A suitcase's pull handle rides on two sliding tubes, each inside a fixed tube of 20 mm bore, and each must let the grip rise 330 mm while a guide sleeve 50 mm long, bored 16.2 mm, stays on its lower end inside the fixed tube. The fixed tube ends 8 mm below the ledge on which the lowered grip rests; the grip's socket is 22 mm deep and has a 5 mm stud front and back, 12 mm above the ledge. Inside the lower end sits a lock with a 13.5 mm core: a 6 mm pin comes out sideways 30 mm above the tube's end, a 2 mm peg is driven front to back through that pin, 1.3 mm off the axis, and a 3 mm cross pin runs front to back 13 mm higher. A person tows with up to 75 N on the pair; twenty tubes are needed a year.

The length adds up from the neighbours: 330 mm of travel, 50 mm of sleeve, 8 mm to the ledge and 22 mm of socket make 410 mm.

Stock tube of 6063-T6, 16 x 1 mm, fits the sleeve and leaves a 14 mm bore for the lock's core. Each tube takes 37.5 N about 360 mm above the ledge, or 13.5 N m. The weakest section is at the cross pin's holes, which lie at the front and back where bending is greatest. There the stress is at most 109 MPa, against a yield of about 170 MPa.

Sawing and drilling in a jig do the rest. A 6.4 mm hole in one wall passes the lock pin. Holes of 3 mm through both walls let the peg be driven in. The cross pin is pressed into its own 3 mm holes. At the top, 5.4 mm holes take the grip's studs, 10 mm from the end.

The model, in CadQuery:

```python
"""Inner tube. z = 0 at the lock pin's axis, 30 mm above the tube's lower end; the pin points along +x."""

import cadquery as cq

OUTER_D = 22
INNER_D = 16
TUBE_WALL = 1
OUTER_TO = 503
HANDLE_TRAVEL = 330
SLEEVE_L = 50
INNER_FROM = OUTER_TO - HANDLE_TRAVEL - SLEEVE_L
LEDGE_Z = 511
GRIP_SOCKET = 22
GRIP_STUD_Z = 12
GRIP_STUD_HOLE = 5.4
LOCK_AT = 30
LOCK_BORE = 6.4
PEG_X = 1.3
PEG_WAY = 3
CROSS_PIN_AT = 13
CROSS_PIN_D = 3
LOCK_Z = INNER_FROM + LOCK_AT

INNER_L = LEDGE_Z + GRIP_SOCKET - INNER_FROM
PEG = (PEG_X, 0)
CROSS_PIN = (0, CROSS_PIN_AT)
STUDS = (0, LEDGE_Z + GRIP_STUD_Z - LOCK_Z)

tube = (
    cq.Workplane("XY")
    .workplane(offset=-LOCK_AT)
    .circle(INNER_D / 2)
    .circle(INNER_D / 2 - TUBE_WALL)
    .extrude(INNER_L)
)

lock_hole = cq.Workplane("YZ").circle(LOCK_BORE / 2).extrude(OUTER_D)
result = tube.cut(lock_hole)

for place, diameter in ((PEG, PEG_WAY), (CROSS_PIN, CROSS_PIN_D), (STUDS, GRIP_STUD_HOLE)):
    cross_hole = cq.Workplane("XZ").center(*place).circle(diameter / 2).extrude(OUTER_D / 2, both=True)
    result = result.cut(cross_hole)
```
